This crossbeam of a benchtop gantry carries a head of 10.7 kg, 5 kg of it 160 mm in front of the rails. Datum: the rails' seating plane, the line midway between them, and the middle between the posts. Two 15 mm rails, 414 mm long, lie 32 mm above and below that line, centred 15 mm to the left, with M3 screws at 40 mm pitch. A NEMA 24 motor (38.1 mm pilot, M4 on a 47.14 mm square) drives a belt between the rails from 183 mm right; the idler is 207 mm left, on a slide with M3 screws 15 mm above and below the line. A home sensor sits on the upper seat, with M3 screws 212 mm right, 28.5 and 35.5 mm above the line.

The posts stand 214 mm to each side, centred 56 mm behind the seats, with their tops 50.5 mm below the line. Each has four M6 threads on 21 × 32 mm, and a 4 mm dowel 25 mm ahead and 11 mm left of its centre. End plates take M5 screws 43 mm above and below the line, 6 mm behind the seats. Under the foot go a sheet sill, with M3 screws 18 mm behind the seats at 180 and 60 mm left and 60 and 120 mm right, and a cable chain's shelf, with M3 screws 78 mm behind the seats at 170 and 10 mm left. Cables rise from the right post's outer side. It must sit square to the base. 300 a year.

Rails, motor and posts all ask for faces that run the whole length, so this is an extrusion in 6063-T6, 460 mm long. The web is 6 mm thick, with ribs 12 mm thick under the rails. A foot 8 mm thick runs 90 mm back over the posts, and a 20 mm lip stiffens the top edge.

The web alone, 98 mm high, has 470,000 mm⁴. Under 105 N at mid span it sags 105 × 428³ / (48 × 69,000 × 470,000) = 0.005 mm. An open profile is softer in twist. Its torsion constant is about 50,000 mm⁴, so the 5 kg turns mid span by 0.5 × 49 × 160 × 214 / (26,000 × 50,000) = 0.0006 rad. At 160 mm that lowers the tool by 0.1 mm, some twenty times the sag. I accept it because the motor then fits behind the web.

The rail seats are milled after extrusion, and a 2.5 mm shoulder lines up one rail. The motor's pilot sits in a 38.2 mm bore. In the foot, one dowel gets a hole and the other a slot, which sets the beam square without fighting the posts' spacing. A notch at the right end lets the cables past the motor.

CAD program (build123d, mm):

```python
"""Beam spine. The origin is the middle of the rails, on their seats; the middle between the posts is at x = 15.
x runs right, y up and z to the front, so UP looks to the front here, and FRONT looks down."""

from build123d import *

SHEET = 1.5
PITCH = {2.5: 0.45, 3: 0.5, 4: 0.7, 5: 0.8, 6: 1}  # ISO 261, coarse
CLEARANCE = {2.5: 2.9, 3: 3.4, 4: 4.5, 5: 5.5, 6: 6.6}  # ISO 273, medium
DOWEL_FREE = 4.02
LEAD_IN = 0.4
X_STROKE = 312
Y_STROKE = 300
POST_X = 214
POST_Y = 450
POST_PORTS = [(x, y) for x in (-10.5, 10.5) for y in (-16, 16)]
CABLE_WAY = 20
POST_DOWELS = [(-11, -25), (11, -25)]
DOWEL_SLOT = 2
CABLE_WAY_X = 221
BEAM_Y1 = 486
BEAM_Z0 = 300
BEAM_MID = 352
SPINE_HALF = 230
SPINE_FOOT_T = 8
SPINE_LIP = 20
SILL_SCREWS = [(x, 412) for x in (-180, -60, 60, 120)]
CHAIN_SHELF_SCREWS = [(-170, 472), (-10, 472)]
X_MID = -15
X_SEAT_Y = 394
RAIL_W = 15
RAIL_PITCH = 40
RAIL_Y = 32
RAIL_HOLES = 11
WEB_TOP = -6
WEB_BACK = -12
RIB_IN = 20
RIB_OUT = 49
RAIL_SHOULDER = 2.5
END_SCREW_Y = 43
MOTOR_BORE = 38.2
MOTOR_HOLES = [(x, y) for x in (-23.57, 23.57) for y in (-23.57, 23.57)]  # NEMA 23 and 24
TRAVEL_ENDS, IDLER_PAST, MOTOR_PAST, SENSOR_PAST = (Y_STROKE / 2, X_STROKE / 2), 36, 42, 59
IDLER_X = [-end - IDLER_PAST for end in TRAVEL_ENDS]
MOTOR_X = [end + MOTOR_PAST for end in TRAVEL_ENDS]
SENSOR_X = [end + SENSOR_PAST for end in TRAVEL_ENDS]
SLIDER_SCREW_Y = 15
SENSOR_HOLES = [(12, -3.5), (12, 3.5)]
UP = (0, 0, 1)
LEFT = (-1, 0, 0)
RIGHT = (1, 0, 0)
FRONT = (0, -1, 0)
HIGH = (Align.CENTER, Align.CENTER, Align.MAX)
SIDES = (-1, 1)


def at(points, z, shift=(0, 0)):
    return [(x + shift[0], y + shift[1], z) for x, y in points]


def seats(points, way=UP, frame=Location()):
    return [frame * Plane(p, z_dir=way).location for p in points]


def area(x0, x1, y0, y1, r=0, mode=Mode.ADD):
    with Locations(((x0 + x1) / 2, (y0 + y1) / 2)):
        if r:
            RectangleRounded(abs(x1 - x0), abs(y1 - y0), r, mode=mode)
        else:
            Rectangle(abs(x1 - x0), abs(y1 - y0), mode=mode)


def drill(points, way, d, depth):
    """Holes in a face that looks along way."""
    with Locations(*seats(points, way)):
        Cylinder(d / 2, depth, align=HIGH, mode=Mode.SUBTRACT)


def countersink(points, way, d, mouth):
    with Locations(*seats(points, way)):
        Cone(d / 2, mouth / 2, (mouth - d) / 2, align=HIGH, mode=Mode.SUBTRACT)


def seat_bore(points, way, d, depth):
    drill(points, way, d, depth)
    countersink(points, way, d, d + 2 * LEAD_IN)


def blind_tap(points, way, size, depth):
    drill(points, way, size - PITCH[size], depth + 3 * PITCH[size])
    drill(points, way, size, depth)


def rail_holes(count):
    return [(k - (count - 1) / 2) * RAIL_PITCH for k in range(count)]


def track_section(stock):
    """Web and rail ribs, with a shoulder for the reference rail; stock is what the seats have before milling, 0 in the finished part."""
    with BuildSketch() as section:
        area(-RIB_OUT, RIB_OUT, WEB_BACK, WEB_TOP)
        for s in SIDES:
            area(s * RIB_IN, s * RIB_OUT, WEB_BACK, stock)
        area(-RIB_OUT, stock - RAIL_Y - RAIL_W / 2, WEB_BACK, RAIL_SHOULDER)
    return section.sketch


def track_holes(k, start, end):
    drill([(x, s * RAIL_Y, 0) for x in rail_holes(RAIL_HOLES) for s in SIDES] + at(SENSOR_HOLES, 0, (SENSOR_X[k], RAIL_Y)), UP, 3, -WEB_BACK)
    drill([(IDLER_X[k], s * SLIDER_SCREW_Y, WEB_TOP) for s in SIDES], UP, 3, WEB_TOP - WEB_BACK)
    drill(at(MOTOR_HOLES, 0, (MOTOR_X[k], 0)), UP, 4, -WEB_BACK)
    drill([(MOTOR_X[k], 0, WEB_TOP)], UP, MOTOR_BORE, WEB_TOP - WEB_BACK)
    for x, way in ((start, LEFT), (end, RIGHT)):
        blind_tap([(x, s * END_SCREW_Y, WEB_TOP) for s in SIDES], way, 5, 15)


SPINE_UNDER = BEAM_Z0 + SHEET - BEAM_MID
SPINE_DOWELS = [(s * POST_X + POST_DOWELS[0][0], POST_Y + POST_DOWELS[0][1]) for s in SIDES]


def under_spine(points):
    return [(p[0] - X_MID, SPINE_UNDER, X_SEAT_Y - p[1]) for p in points]


def spine_section(stock=0):
    with BuildSketch() as section:
        add(track_section(stock))
        area(SPINE_UNDER, SPINE_UNDER + SPINE_FOOT_T, X_SEAT_Y - BEAM_Y1 + SHEET, RAIL_SHOULDER)
        area(RIB_OUT - 6, RIB_OUT, WEB_BACK - SPINE_LIP, WEB_BACK)
        fillet([v for v in section.vertices() if v.Y < -0.5], 0.6)
    return section.sketch


start, end = -SPINE_HALF - X_MID, SPINE_HALF - X_MID
with BuildPart() as spine:
    extrude(Plane.YZ.offset(start) * spine_section(), end - start)
    track_holes(1, start, end)
    for s in SIDES:
        drill(under_spine(at(POST_PORTS, 0, (s * POST_X, POST_Y))), FRONT, CLEARANCE[6], SPINE_FOOT_T)
    seat_bore(under_spine(SPINE_DOWELS[:1]), FRONT, DOWEL_FREE, SPINE_FOOT_T)  # a hole and a slot set the beam square to the base
    slot, notch = under_spine([SPINE_DOWELS[1], (SPINE_HALF, POST_Y)])
    with BuildSketch(Plane.XZ.offset(-SPINE_UNDER)):
        with Locations(slot[::2]):
            SlotCenterToCenter(DOWEL_SLOT, DOWEL_FREE)
        with Locations(notch[::2]):  # the cables pass beside the motor
            SlotCenterToCenter(2 * (SPINE_HALF - CABLE_WAY_X), CABLE_WAY)
    extrude(amount=-SPINE_FOOT_T, mode=Mode.SUBTRACT)
    drill(under_spine(SILL_SCREWS + CHAIN_SHELF_SCREWS), FRONT, 3, SPINE_FOOT_T)

result = spine.part
```
